Design the root of a drone's folding arm, 3,000 a year, which holds a 30 mm tube and swings down by 90 degrees from a fixed fork; take the fork's vertical face and the tube's axis as datums. The 6 mm hinge pin crosses 25 mm below the axis in the plane of the face, in a 10.3 mm slot, its roof 7.8 mm above the pin, with two flanged bushes (8 mm outside, flanges 1 mm thick), the fork's stop pad lies 4 mm above the pin and 9.5 to 19 mm inward, and a 12 mm wide latch turns on a 3 mm dowel 19 mm out and 23.5 mm up, its 6.5 mm spring standing 32 mm out on a floor 17.6 mm up. Thrust closes the joint with 51 N m, a hand opens it against the latch with 47 N m, and leads pass through a 27 mm opening in the fork, all in pesticide mist.

Sleeve, hinge tongue and latch ears belong in one piece, and 3,000 a year pays for a pressure die in A380 with slides for the bores. Powder coat protects it.

Thrust should meet solid metal far from the pin. A 22 mm wide pad at the top of the butt is milled to touch the fork, and the rest stands back 0.3 mm. The force there is 51 N m / 39 mm = 1.3 kN. The pad and both pin holes are cut in one set-up, because the latch closes on them.

The tongue is milled to 8 mm, which with two 1 mm flanges leaves 0.3 mm in the slot. Its heel reaches 15 mm from the pin and lands on the stop pad.

The tube sits in a 30.1 mm bore, 50 mm long. An M3 pinch screw closes a 32 mm slit, which ends in a round eye so that no crack starts there. A second M3 screw, from the side, keeps the tube from turning.

The model, in build123d:

```python
"""Arm socket."""

import functools
import math
from build123d import *

TUBE = 30
TUBE_SEAT = TUBE + 0.1  # the pinch screw takes up the play
M3_CLEAR = 3.4
DRAFT, BLEND, PRESS = 1.5, 1, 0.02
SLEEVE = 35
PASSAGE = 27
CAST_BORE = 29.2
FOLD_DROP = 25
KNUCKLE = 7.5
HEEL = 15
HEEL_BACK = 4
BUSH_D = 8
TONGUE = 8
DIE_STOCK = 0.1
KNUCKLE_TOP = KNUCKLE - FOLD_DROP
SLOT_ROOF = KNUCKLE + 0.3 - FOLD_DROP
PINCH_DROP = 20
PINCH_L = 9
PINCH_W = 16
PINCH_BACK = 7
PINCH_BLEND = 2
SLIT = 2.4
SLIT_EYE = 6
SOCKET_SLIT_L = 32
SOCKET_L, SOCKET_SEAT = 55, 5
SOCKET_PEG = 28
PEG_PAD = 18.5
PEG_PAD_D = 7.5
BUTT_W, BUTT_STOCK, BUTT_RELIEF = 22, 0.4, 0.3  # the socket bears on a milled pad at the top of its butt, and stands clear elsewhere
LATCH_X = 19
LATCH_Z = 23.5
LATCH_W = 12
LATCH_PIN = 3
LATCH_FLOOR = 18.5
SPRING_X = 13
SPRING_D = 6.5
SPRING_FOOT = 17.5
SPRING_POCKET = SPRING_D + 0.5
UP, DOWN = (Align.CENTER, Align.CENTER, Align.MIN), (Align.CENTER, Align.CENTER, Align.MAX)
ALONG_X = (0, 90, 0)


def tan(angle):
    return math.tan(math.radians(angle))


def outline(points):
    """A face within these corners, looking up."""
    turn = sum(a[0] * b[1] - b[0] * a[1] for a, b in zip(points, [*points[1:], points[0]]))
    return Face(Wire.make_polygon(points if turn > 0 else points[::-1]))


def turned(profile):
    """A solid of revolution about z, from (radius, z) corners."""
    return Solid.revolve(Plane.XZ * outline(profile), 360, Axis.Z)


def rod(d, start, end, d_end=None):
    """A cylinder, or a cone, between two points."""
    way = Vector(end) - Vector(start)
    base = Plane(start, z_dir=way)
    return Solid.make_cone(d / 2, d_end / 2, way.length, base) if d_end else Solid.make_cylinder(d / 2, way.length, base)


def drafted(points, z0, z1, angle=DRAFT):
    """A prism on a convex outline at z0 that narrows toward z1."""
    foot = outline(points)
    top = Face(foot.outer_wire().offset_2d(-abs(z1 - z0) * tan(angle), kind=Kind.INTERSECTION))
    corners = [min(top.vertices(), key=lambda v: math.dist((v.X, v.Y), p)) for p in points]
    a, b = [(x, y, z0) for x, y in points], [(v.X, v.Y, z1) for v in corners]
    sides = [[a[i - 1], a[i], b[i], b[i - 1]] for i in range(len(a))]
    return Solid(Shell([Face(Wire.make_polygon(f)) for f in (a, b, *sides)])).fix()


def oblong(x0, x1, width):
    return [(x0, -width / 2), (x1, -width / 2), (x1, width / 2), (x0, width / 2)]


def lugged_sleeve(start, end, x):
    """A sleeve along x, with the lug for its pinch screw under it."""
    half = PINCH_W / 2 + (PINCH_DROP - 12) * tan(1)
    with BuildPart() as sleeve:
        add(rod(SLEEVE, (start, 0, 0), (end, 0, 0)))
        with BuildPart() as lug:
            add(drafted(oblong(x - PINCH_L / 2, x + PINCH_L / 2, 2 * half), -12, -PINCH_DROP - PINCH_L / 2, 1))
            fillet(lug.edges().group_by(Axis.Z)[0].filter_by(Axis.Y), 4)
            fillet([e for e in lug.edges() if abs(e.center().Y) > 1 and e.center().Z < -13], 0.8)
        fillet(sleeve.edges(Select.NEW), PINCH_BLEND)
    return sleeve.part


def slit(end, length):
    """Runs back from a sleeve's mouth to a round eye, from which no crack starts."""
    eye, low, high = end - length + SLIT_EYE / 2, -PINCH_DROP - 6, -11
    return drafted(oblong(eye, end + 3, SLIT + 0.4), low, high, 1) + rod(SLIT_EYE + 0.6, (eye, 0, low), (eye, 0, high), SLIT_EYE - 0.2)


def pinch_holes(x):
    """Clear in the ear at +y, tapped M3 in the other."""
    return [rod(M3_CLEAR, (x, 0, -PINCH_DROP), (x, 9, -PINCH_DROP)), rod(3, (x, 0, -PINCH_DROP), (x, -9, -PINCH_DROP))]


def knuckle(x, back, y0, y1, web):
    """A hinge lug from y0 to y1 with its pin at x, and draft downward and toward its nose. web: its side view, from the nose's top round to its foot, as (toward the back, z)."""
    grow = (FOLD_DROP + KNUCKLE - 5) * tan(0.6)
    plan = [(x + back * u, y + s * (grow + u * tan(0.6))) for u, y, s in ((-10, y0, -1), (26, y0, -1), (26, y1, 1), (-10, y1, 1))]
    corners = [(x + back * u, z) for u, z in web]
    with BuildPart() as lug:
        add(drafted(plan, -5, -FOLD_DROP - HEEL - 1, 0.6))
        with BuildSketch(Plane.XZ):
            with BuildLine():
                Polyline(corners)
                RadiusArc(corners[-1], (x - back * KNUCKLE, -FOLD_DROP), back * KNUCKLE)
                RadiusArc((x - back * KNUCKLE, -FOLD_DROP), corners[0], back * KNUCKLE)
            make_face()
        extrude(amount=20, both=True, mode=Mode.INTERSECT)
    return lug.part


SOCKET_WEB = [(0, KNUCKLE_TOP), (BUTT_RELIEF, KNUCKLE_TOP), (BUTT_RELIEF, -10), (17, -10), (15, -FOLD_DROP), (3, -FOLD_DROP - HEEL), (-HEEL_BACK, -FOLD_DROP - HEEL), (-HEEL_BACK, -FOLD_DROP - math.sqrt(KNUCKLE ** 2 - HEEL_BACK ** 2))]


def cast_seat(start, end):
    return rod(CAST_BORE - 2 * (end - start) * tan(0.7), (start, 0, 0), (end, 0, 0), CAST_BORE)


def socket_core():
    return rod(PASSAGE + 0.3, (-BUTT_STOCK, 0, 0), (SOCKET_SEAT + 1, 0, 0), PASSAGE)


@functools.cache
def socket_casting():
    with BuildPart() as socket:
        add(lugged_sleeve(BUTT_RELIEF, SOCKET_L, SOCKET_L - PINCH_BACK))
        with BuildPart():  # the butt's pad
            add(rod(SLEEVE, (-BUTT_STOCK, 0, 0), (BUTT_RELIEF, 0, 0)))
            Box(SLEEVE, BUTT_W, SLEEVE, align=UP, mode=Mode.INTERSECT)
        with BuildPart() as ears:
            add(drafted(oblong(1.5, LATCH_X + 7, LATCH_W + 9), 10, LATCH_Z + 7))
            fillet(ears.edges().group_by(Axis.Z)[-1].filter_by(Axis.Y), 3)
            fillet([e for e in ears.edges() if abs(e.center().Y) > 1 and e.center().Z > 11], BLEND)
        fillet(socket.edges(Select.NEW), BLEND)
        add(drafted(oblong(-5, 40, LATCH_W + 1.4), LATCH_Z + 8, LATCH_FLOOR, 2), mode=Mode.SUBTRACT)
        add(knuckle(0, 1, -TONGUE / 2 - DIE_STOCK, TONGUE / 2 + DIE_STOCK, SOCKET_WEB))
        with BuildPart():  # gives the locating screw its length of thread
            add(rod(PEG_PAD_D, (SOCKET_PEG, TUBE / 2, 0), (SOCKET_PEG, PEG_PAD + 1, 0)))
            for up in (1, -1):
                split(bisect_by=Plane((SOCKET_PEG, PEG_PAD, 0), z_dir=(0, -1, -up * tan(DRAFT))))
        with Locations((LATCH_X + SPRING_X, 0, 14)):
            Cone(5.5, 5.2, LATCH_FLOOR - 14, align=UP)
        with Locations((LATCH_X + SPRING_X, 0, SPRING_FOOT + 0.1)):
            Cone(SPRING_POCKET / 2, SPRING_POCKET / 2 + 0.1, 2, align=UP, mode=Mode.SUBTRACT)
        add([socket_core(), cast_seat(SOCKET_SEAT + 0.4, SOCKET_L), slit(SOCKET_L, SOCKET_SLIT_L)], mode=Mode.SUBTRACT)
    return socket.part


with BuildPart() as socket:
    add(socket_casting())
    seat = turned([(0, SOCKET_SEAT), (TUBE_SEAT / 2, SOCKET_SEAT), (TUBE_SEAT / 2, SOCKET_L - 0.5), (TUBE_SEAT / 2 + 0.5, SOCKET_L), (0, SOCKET_L)])
    add([Rot(*ALONG_X) * seat, *pinch_holes(SOCKET_L - PINCH_BACK)], mode=Mode.SUBTRACT)
    Box(2, SLEEVE, SLEEVE, align=(Align.MAX, Align.CENTER, Align.MIN), mode=Mode.SUBTRACT)  # the pad that bears on the fork
    add(rod(BUSH_D, (0, -TONGUE, -FOLD_DROP), (0, TONGUE, -FOLD_DROP)), mode=Mode.SUBTRACT)
    with Locations(*[(0, s * (TONGUE / 2 + 1), SLOT_ROOF - 0.5) for s in (1, -1)]):  # the tongue's sides are milled parallel
        Box(40, 2, 30, align=DOWN, mode=Mode.SUBTRACT)
    add(rod(LATCH_PIN - PRESS, (LATCH_X, -12, LATCH_Z), (LATCH_X, 12, LATCH_Z)), mode=Mode.SUBTRACT)
    add(rod(3, (SOCKET_PEG, 10, 0), (SOCKET_PEG, PEG_PAD + 1, 0)), mode=Mode.SUBTRACT)  # M3: keeps the tube from turning

result = socket.part
```
